Two opposed fingers grip samples, ropes and handles at the end of a submersible's arm. Each is carried by a crank and a parallel link, so it stays parallel to the other while it moves.

- Crank pin: 6 mm, the datum. With the jaw shut it lies 19.9 mm from the hand's centreline, where the two fingers meet.
- Link pin: 6 mm, 12 mm behind the crank pin and 22 mm farther from the centreline.
- Cranks and links run along both sides, 16.6 mm apart.
- Both pins turn in the finger.
- Grip: up to 1.8 kN when wide open, possibly all at the tip.
- Objects are wet, hard and often round.
- Seawater, knocks against rock.
- 4 a year.

The finger is a flat shape with two holes, so I cut it from 16 mm plate, which fills the 16.6 mm gap. Laser cutting gives the outline and the teeth at once; tumbling takes off the sharp edges and the two holes are reamed to 6.05 mm to turn on their pins.

The gripping face lies 19.9 mm from the crank pin, so the two faces just meet when shut. It reaches 90 mm ahead of that pin. Four round notches, about 8 mm wide and 3 mm deep, give edges that bite on rope and tube.

From 12 mm at the tip the finger deepens toward the pins, as the bending does. With 1.8 kN at the tip, the section at the third notch carries 54 N m at about 52 MPa. The link pin sees some 7 kN, or 72 MPa on its hole. The crank pin holds against both that and the grip: some 8.4 kN when wide open, or 88 MPa on its hole.

Anodised 6061-T6 bears all three with room to spare and keeps the weight at the arm's end low.

CAD program (CadQuery, mm):

```python
"""Finger."""

import math
import cadquery as cq

JAW_PIN_D = 6
CRANK_AT = (432, 26)
IDLER_AT = (420, 48)
JAW_LINK = 70
JAW_SPAN = (-5, 50)
FINGER_T = 16
FINGER_L = 90

IDLER_OFFSET = (IDLER_AT[0] - CRANK_AT[0], IDLER_AT[1] - CRANK_AT[1])
FINGER_FACE = -(CRANK_AT[1] + JAW_LINK * math.sin(math.radians(JAW_SPAN[0])))

u, v = IDLER_OFFSET
corners = [
    (-9, -8, 5),
    (8, FINGER_FACE, 4),
    (FINGER_L, FINGER_FACE, 0),
    (FINGER_L, FINGER_FACE + 12, 5),
    (30, 14, 40),
    (u + 6, v + 9, 8),
    (u - 11, v + 6, 7),
]  # x, y, corner radius

# the outline runs from the sharp corner at the fingertip round to it again
profile = cq.Workplane("XY").moveTo(FINGER_L, FINGER_FACE)
for i in range(-4, 2):
    before, at, after = (cq.Vector(*corners[j][:2]) for j in (i - 1, i, i + 1))
    radius = corners[i][2]
    back, on = (before - at).normalized(), (after - at).normalized()
    half = back.getAngle(on) / 2
    run = radius / math.tan(half)
    start, end = at + back * run, at + on * run
    middle = at + (back + on).normalized() * (radius / math.sin(half) - radius)
    profile = profile.lineTo(start.x, start.y).threePointArc(
        (middle.x, middle.y), (end.x, end.y)
    )

result = (
    profile.close()
    .extrude(FINGER_T / 2, both=True)
    .faces(">Z")
    .workplane(origin=(0, 0, 0))
    .pushPoints([(x, FINGER_FACE - 1) for x in (30, 45, 60, 75)])
    .circle(4.2)
    .cutBlind(-FINGER_T)  # serrations
    .pushPoints([(0, 0), (u, v)])
    .hole(JAW_PIN_D + 0.05)
)
```
